- Seals a push-in air hose in a plastic socket, at up to 10 bar.
- The hose is polyurethane, 6 mm outside. It is pushed through the seal by hand and may be pulled out and refitted.
- The seal lies in a round room, 8.4 mm in diameter at the inner end, slightly wider at the outer end, and 3.2 mm long. Datum is the inner end wall.
- At the outer end a flat metal ring closes the room.
- The seal must grip the socket's wall by itself, so that the hose does not drag it along or tip it.
- Filtered air that may carry some oil.
- 12,000 a year.

The seal must press on the hose and on the socket, yet let the hose in by hand. A plain thick ring would seal but drag hard, so only a narrow bead touches the hose.

Free, the seal is 8.8 mm outside, so it sits tight in the 8.4 mm room. The bead's bore is 5.7 mm. At the bead the rubber is 1.55 mm thick and has 1.2 mm of room round the hose, a squeeze of about 22%. The bead's land is 0.4 mm wide. From it the bore opens to 7.6 mm at both ends, which leads the hose in and lets it come out again.

Rubber keeps its volume, so it needs somewhere to go. The seal is 2.4 mm long in a 3.2 mm room and fills about 75% of the space round the hose.

Nitrile withstands oil in the air. The ring is pressed in a mould with a core pin, with the flash kept to an end face and the back of the bead, off the sealing land.

CAD program (build123d, mm):

```python
"""Tube seal. Drawn free: its bead is squeezed between the socket's wall and the tube, and it has room to spread along the gland.

z = 0 is the seal's inner end face, 0.8 mm out from the room's inner end wall when the seal lies against the metal ring; +z points out of the socket.
"""

from build123d import *

TUBE_SEAL_D, TUBE_SEAL_L, TUBE_SEAL_MOUTH = 8.8, 2.4, 7.6  # fills 75% of the gland round the tube
TUBE_SEAL_BEAD_D, TUBE_SEAL_BEAD, TUBE_SEAL_LAND = 5.7, 1.1, 0.4  # squeezed by 22%


def half_section(points, plane=Plane.XZ):
    """A half section through (diameter, height) points, to revolve."""
    with BuildSketch(plane) as sketch:
        Polygon(*[(d / 2, z) for d, z in points], align=None)
    return sketch.sketch


with BuildPart() as seal:
    revolve(half_section([(TUBE_SEAL_MOUTH, 0), (TUBE_SEAL_D, 0), (TUBE_SEAL_D, TUBE_SEAL_L), (TUBE_SEAL_MOUTH, TUBE_SEAL_L),
                          (TUBE_SEAL_BEAD_D, TUBE_SEAL_BEAD), (TUBE_SEAL_BEAD_D, TUBE_SEAL_BEAD - TUBE_SEAL_LAND)]), Axis.Z)

result = seal.part
```
